- Closes a server's slot opening, carries a PCIe card and lets its cooling air out. 100,000 a year.
- Datum: X from the board's back, Y up from the lower tip, Z outward from the inner face.
- Chassis: body X −0.86 to 17.56; tongue 10.2 wide; top tab's underside at Y 120, tab reaching Z 11.43 and offset 3.15 toward −X; open slot 4.42 wide, ending on the chassis screw at X −0.86, Z 5.94. Thickness 0.81 to 0.86. The chassis wall backs the edges.
- Board: 1.57 thick, ends at Z −1.04. Two earthed 3.2 holes at Z −8.44, Y 24.35 and 78.65. At most 2.67 may stand behind it.
- Port nose: 7.85 x 38.8, centred at X 5.85, Y 51.65, passes through. Spring contacts land on the 1.5 mm border round it.
- Load: 90 N cable pull, shared by the two holes.
- Air: 1.0 l/s.

The chassis fixes the outline, so the work lies in holding the board, venting and stiffness. I choose 0.86 mm DC01 steel, made in a progressive die and nickel-plated for bare earth contact.

Two ears, 8.4 mm wide, bend inward behind the board. Plain sheet would give an M3 thread only 1.7 turns, so each hole has a 1 mm collar: 1.86 mm of thread, 3.7 turns, still within the 2.67 mm behind the board. Half the pull, 45 N, over the ear's section at the hole, 5.4 x 0.86 mm, is 10 MPa before bending.

The port window leaves 0.25 mm all round the nose. Forty 3.6 mm holes give 407 mm², so the air leaves at 2.5 m/s. The webs between them are at least 0.9 mm, and the column beside the window is interrupted where the spring contacts land.

A flange 3.6 mm deep, bent inward along 88 mm of the free edge, stiffens the perforated face. Reliefs beside ears and flange prevent tearing.

The model, in CadQuery:

```python
"""Bracket."""

import math

import cadquery as cq

BOARD_T = 1.57
MOUNT_X = 7.4
MOUNT_YS = (9.2, 63.5)
CARD_Z = 15.15  # fingers' edge over the bracket's tip
SHEET, BEND_R = 0.86, 0.5
BRACKET_W, BRACKET_H, BRACKET_GAP = 18.42, 120, 1.04
LEFT, RIGHT = -SHEET, BRACKET_W - SHEET
TONGUE_W, TONGUE_H = 10.2, 7
TAB_SHIFT, TAB_DEPTH, SHOULDER_Y = 3.15, 11.43, 114.5
TAB_SLOT_W, TAB_SLOT_AT = 4.42, 5.08  # for the chassis screw
RIB_YS, RIB_DEPTH = (20.9, 109.1), 3.6
EAR_W, EAR_DEPTH, COLLAR_H = 8.4, 13.5, 1  # tapped collars
RELIEF_W, RELIEF_PAST = 1.6, 0.45
VENT_D, VENT_PITCH, VENT_Y = 3.6, 4.5, 15.6
VENT_COLUMNS = {4.6: (0, 1, *range(13, 23)),  # the rows that each column has
                8.65: tuple(row + 0.5 for row in (-1, 0, 1, *range(13, 22))),
                12.7: (*range(5), *range(12, 23))}
WINDOW_PLAY, WINDOW_R = 0.25, 0.5
PORT_Y = 36.5
NOSE_W = 38.8
NOSE_Z = 0.35
CAGE_H = 8.2
VENTS = [(x, VENT_Y + row * VENT_PITCH) for x, rows in VENT_COLUMNS.items() for row in rows]
EAR_YS = [CARD_Z + y for y in MOUNT_YS]
WINDOW = (CAGE_H - NOSE_Z + 2 * WINDOW_PLAY, NOSE_W + 2 * WINDOW_PLAY)
WINDOW_AT = (BOARD_T + (CAGE_H + NOSE_Z) / 2, CARD_Z + PORT_Y)


def rounded(corners):
    """A sketch through the corners (x, y) or (x, y, radius)."""
    points = [corner[:2] for corner in corners]
    sketch = cq.Sketch().polygon(points + points[:1])
    for x, y, radius in (corner for corner in corners if len(corner) == 3):
        sketch = sketch.vertices(cq.selectors.NearestToPointSelector((x, y, 0))).fillet(radius).reset()
    return sketch


def bracket_edges():
    """The left and right edge from the tip up, as far as the bends of ears, rib and tab."""
    tongue = (BRACKET_W - TONGUE_W) / 2
    top, round_end = BRACKET_H - BEND_R, RELIEF_W / 2 - 0.1

    def flange(edge, root, way, y0, y1):
        relief = root - way * RELIEF_PAST
        return [(edge, y0 - RELIEF_W, 0.45), (relief, y0 - RELIEF_W, round_end), (relief, y0, 0.4), (root, y0),
                (root, y1), (relief, y1, 0.4), (relief, y1 + RELIEF_W, round_end), (edge, y1 + RELIEF_W, 0.45)]

    left = [(LEFT + tongue, 0, 1.5), (LEFT + tongue, TONGUE_H, 1), (LEFT, TONGUE_H + tongue, 1)]
    right = [(RIGHT - tongue, 0, 1.5), (RIGHT - tongue, TONGUE_H, 1), (RIGHT, TONGUE_H + tongue, 1)]
    for y in EAR_YS:
        left += flange(LEFT, BEND_R, -1, y - EAR_W / 2, y + EAR_W / 2)
    right += flange(RIGHT, RIGHT - SHEET - BEND_R, 1, *RIB_YS)
    for edge, x in ((left, LEFT), (right, RIGHT)):
        edge += [(x, SHOULDER_Y, 1), (x - TAB_SHIFT, SHOULDER_Y + TAB_SHIFT, 1), (x - TAB_SHIFT, top)]
    return left, right


def bent_leg(plane, width, reach, t, r, corner):
    """A square bend and its leg. The sheet lies behind the plane's origin along -X, from Y = 0 to -t; the leg ends at Y = reach."""
    outer, s = r + t, math.sqrt(0.5)
    return (
        cq.Workplane(plane)
        .moveTo(0, -t)
        .threePointArc((outer * s, r - outer * s), (outer, r))
        .lineTo(outer, reach)
        .lineTo(r, reach)
        .lineTo(r, r)
        .threePointArc((r * s, r - r * s), (0, 0))
        .close()
        .extrude(width / 2, both=True)
        .faces(cq.selectors.DirectionMinMaxSelector(plane.yDir))
        .edges(cq.selectors.ParallelDirSelector(plane.xDir))
        .fillet(corner)
    )


left, right = bracket_edges()
window = (
    cq.Workplane("XY", origin=(*WINDOW_AT, 0))
    .rect(*WINDOW)
    .extrude(SHEET)
    .edges("|Z")
    .fillet(WINDOW_R)
)
bracket = (
    cq.Workplane("XY")
    .placeSketch(rounded(right + left[::-1]))
    .extrude(SHEET)
    .cut(window)
    .cut(cq.Workplane("XY").pushPoints(VENTS).circle(VENT_D / 2).extrude(SHEET))
)

# top tab, outward, with the slot for the chassis screw
tab_plane = cq.Plane(((LEFT + RIGHT) / 2 - TAB_SHIFT, BRACKET_H - BEND_R, SHEET), (0, 1, 0), (1, 0, 0))
tab_slot = (
    cq.Workplane("XZ", origin=(LEFT - TAB_SHIFT, BRACKET_H, SHEET + TAB_SLOT_AT))
    .slot2D(2 * TAB_SHIFT + TAB_SLOT_W, TAB_SLOT_W)
    .extrude(-SHEET)
)
bracket = bracket.union(bent_leg(tab_plane, BRACKET_W, TAB_DEPTH - SHEET, SHEET, BEND_R, 1.5)).cut(tab_slot)

# stiffening rib and two ears, inward
rib_plane = cq.Plane((RIGHT - SHEET - BEND_R, sum(RIB_YS) / 2, 0), (1, 0, 0), (0, 1, 0))
bracket = bracket.union(bent_leg(rib_plane, RIB_YS[1] - RIB_YS[0], RIB_DEPTH - SHEET, SHEET, BEND_R, 1))
for y in EAR_YS:
    ear_plane = cq.Plane((BEND_R, y, 0), (-1, 0, 0), (0, -1, 0))
    collar = cq.Workplane("YZ", origin=(0, y, -BRACKET_GAP - MOUNT_X))
    bracket = (
        bracket
        .union(bent_leg(ear_plane, EAR_W, EAR_DEPTH - SHEET, SHEET, BEND_R, 1))
        .union(collar.circle((3 + SHEET) / 2).extrude(-(SHEET + COLLAR_H)))
        .cut(collar.circle(3 / 2).extrude(-(SHEET + COLLAR_H)))  # M3
    )

result = bracket
```
